Design the piece that ends the upward travel of a sprung drive wheel on an indoor robot. It hangs from the underside of a 5 mm plate, at a 6.6 mm hole, inside a coil spring of 23.6 mm inside diameter that bears on the same plate and should be kept upright by it. At its lower end it carries a bought rubber buffer, 20 mm in diameter and 15 mm high, with an M6 stud 15 mm long. The wheel's carrier, whose spring seat lies 116.4 mm below the plate at rest, must touch the rubber after rising 10 mm. In the worst case one wheel catches the whole robot, 850 N. The yearly need is 400.

The length follows from the stack: 116.4 less 10 of travel and 15 of rubber leaves 91.4 mm. I turn it from acetal bar, because the spring's coils rub along it and acetal slides on steel without grease or rattle.

At 22 mm diameter it leaves 0.8 mm all round inside the spring, enough to move freely and close enough to keep the coils upright. The lower end tapers over 2 mm to the buffer's 20 mm, so that a coil can't catch on the step. Both ends are tapped M6, 18 mm deep: the upper one for a screw through the plate, the lower one for the buffer's full stud. At the narrow end 850 N presses on 286 mm², which is 3 MPa and little for acetal.

CAD program (build123d, mm):

```python
"""Bump stop."""

from build123d import *

PITCH = {3: 0.5, 4: 0.7, 5: 0.8, 6: 1.0}
FLOOR_T = 6
PILLAR_L = 186
Z_FLOOR = 72  # underside of the floor plate: the casters' mounting height
Z_BAY = Z_FLOOR + FLOOR_T
Z_ROOF = Z_BAY + PILLAR_L
DROOP = 12
BUMP = 10
BUFFER_D = 20
BUFFER_H = 15
BUMP_T = 4
BUSH_L = 68
BUSH_GROOVE = (24.9, 1.3)
BUSH_GROOVE_SPAN = 49.8
CARRIER_H = BUSH_GROOVE_SPAN - 2 * BUSH_GROOVE[1]
Z_BUSH = Z_BAY + BUMP_T + DROOP
Z_CARRIER = Z_BUSH + (BUSH_L - CARRIER_H) / 2
SPRING_SEAT_DEPTH = 4
Z_SPRING = Z_CARRIER + CARRIER_H - SPRING_SEAT_DEPTH
SPRING_FITTED = Z_ROOF - Z_SPRING
BUMP_STOP_D, BUMP_STOP_L, BUMP_STOP_TAP = 22, SPRING_FITTED - BUMP - BUFFER_H, 18
FLIP = Rot(180, 0, 0)


def half_section(*points):
    """Half section of a round piece, as (radius, z)."""
    with BuildSketch(Plane.XZ) as section:
        with BuildLine():
            Polyline(*points, close=True)
        make_face()
    return section.sketch


def tapped(d, depth):
    """A blind tapped hole that goes down from z = 0, drilled three pitches deeper."""
    core, floor = (d - PITCH[d]) / 2, depth + 3 * PITCH[d]
    with BuildPart() as hole:
        revolve(half_section((0, 0), (d / 2, 0), (d / 2, -depth), (core, -depth), (core, -floor), (0, -floor - 0.6 * core)), Axis.Z)
    return hole.part


BUMP_STOP_OUTLINE = [(0, -BUMP_STOP_L), (BUFFER_D / 2, -BUMP_STOP_L), (BUMP_STOP_D / 2, 2 - BUMP_STOP_L), (BUMP_STOP_D / 2, -0.5), (BUMP_STOP_D / 2 - 0.5, 0), (0, 0)]

with BuildPart() as stop:
    revolve(half_section(*BUMP_STOP_OUTLINE), Axis.Z)
    with Locations(Pos(0, 0, 0), Pos(0, 0, -BUMP_STOP_L) * FLIP):
        add(tapped(6, BUMP_STOP_TAP), mode=Mode.SUBTRACT)

result = stop.part
```
